- One rail holds both fenders on a side of a wheeled outdoor robot. Sizes run from the robot's centreline, the floor and the middle between the axles.
- Hull: three M6 bosses, faces 209 out, 326 up, at y = −310, 0 and 310. A flange overhangs them at 344 up.
- Fenders: 1.9 mm sheet, 0.5 kg each, rolled to an outer radius of 175. They are welded on edge to a face 238 out, at y = ±220; tops at 308, tips at 240 and 139 to each side of their middle.
- Tyres begin 254 out.
- Between the wheels a terminal chamber, 122 wide with its top at 266, stands out to 247, and its cover must stay free.
- Load: fenders, shaking and knocks. Mud and rain.
- People brush past it.
- 120 a year.

The screws and the fenders lie in two upright planes 29 mm apart, so a Z-section joins them in one piece. I cut it by laser from 2.3 mm DC01, which bends and welds easily, and fold it twice; at this number no special tool is needed. Bare, it would rust in mud and rain, so it is painted together with its fenders once they are welded on.

The upper leg lies on the bosses and ends at 335 mm, 9 below the flange. The lower leg is the cheek, from 313 down to 236, so the whole arc of each fender has metal behind its edge. It stands 16 mm inside the tyres. A length of 720 reaches just past the outer fender tips.

A notch 150 wide and up to 285 high frees the chamber, with 14 mm at each side and 19 above its cover. It ends 6 mm before the fenders begin. The edges of both faces are broken by 0.25 mm with a brush, at the ends and along the notch too. Left square, the sheet's six outer corners, two of them beside the chamber, could still cut a leg or a hand. So the laser rounds them to 3 mm; the fender tips still have metal behind them.

CAD program (FreeCAD, mm):

```python
"""Fender rail. A Z-section: its upper leg is screwed to the hull, its lower leg is the cheek to which two fenders are welded."""

import FreeCAD as App
import Part
from FreeCAD import Vector

RAIL = 2.28
CLEAR = {3: 3.4, 4: 4.5, 5: 5.5, 6: 6.6, 8: 9, 10: 11, 12: 13.5}  # ISO 273 medium
SHEET_EDGE = 0.25
SIDE_X = 197
BOSS_H = 12
CHAMBER_L = 120
FENDER_TIP = 240
FENDER_IN = 238
FENDER_RAIL_L, FENDER_WEB, FENDER_RAIL_TOP, FENDER_SCREW_Z, FENDER_SCREWS = 720, 313, 335, 326, (-310, 0, 310)
X = Vector(1, 0, 0)


def edges_along_x(shape):
    """The straight edges parallel to X."""
    return [e for e in shape.Edges if isinstance(e.Curve, Part.Line) and abs(e.Curve.Direction.x) > 0.999]


def bend(shape, corners, radius):
    """Rounds the long edges that run through these (x, z) corners."""
    middles = [Vector(x, 0, z) for x, z in corners]
    return shape.makeFillet(radius, [e for e in shape.Edges if any(e.CenterOfMass.distanceToPoint(m) < 0.01 for m in middles)])


brushed = True

leg = SIDE_X + BOSS_H
bottom = FENDER_TIP - 4
section = [
    (leg, FENDER_RAIL_TOP),
    (leg, FENDER_WEB - RAIL),
    (FENDER_IN - RAIL, FENDER_WEB - RAIL),
    (FENDER_IN - RAIL, bottom),
    (FENDER_IN, bottom),
    (FENDER_IN, FENDER_WEB),
    (leg + RAIL, FENDER_WEB),
    (leg + RAIL, FENDER_RAIL_TOP),
]
profile = Part.makePolygon([Vector(x, -FENDER_RAIL_L / 2, z) for x, z in section + section[:1]])
part = Part.Face(profile).extrude(Vector(0, FENDER_RAIL_L, 0))
part = bend(part, [section[2], section[6]], RAIL)
part = bend(part, [section[1], section[5]], 2 * RAIL)

# room for the terminal chamber
room = Part.makeBox(RAIL + 2, CHAMBER_L + 30, 90, Vector(FENDER_IN - RAIL - 1, -(CHAMBER_L + 30) / 2, FENDER_TIP - 45))
room = room.makeFillet(10, edges_along_x(room))
part = part.cut(room)

# the sheet's six outer corners, which a leg or a hand meets
corners = [e for e in edges_along_x(part) if min(abs(e.CenterOfMass.z - z) for z in (bottom, FENDER_RAIL_TOP)) < 0.01]
part = part.makeFillet(3, corners)

if brushed:
    skin = [edge for face in part.Faces if face.Area > 1.2 * RAIL * FENDER_RAIL_L for edge in face.Edges]
    part = part.makeChamfer(SHEET_EDGE, [edge for edge in skin if sum(edge.isSame(other) for other in skin) == 1])

for y in FENDER_SCREWS:
    part = part.cut(Part.makeCylinder(CLEAR[6] / 2, RAIL + 2, Vector(leg - 1, y, FENDER_SCREW_Z), X))

result = part
Part.show(result)
```
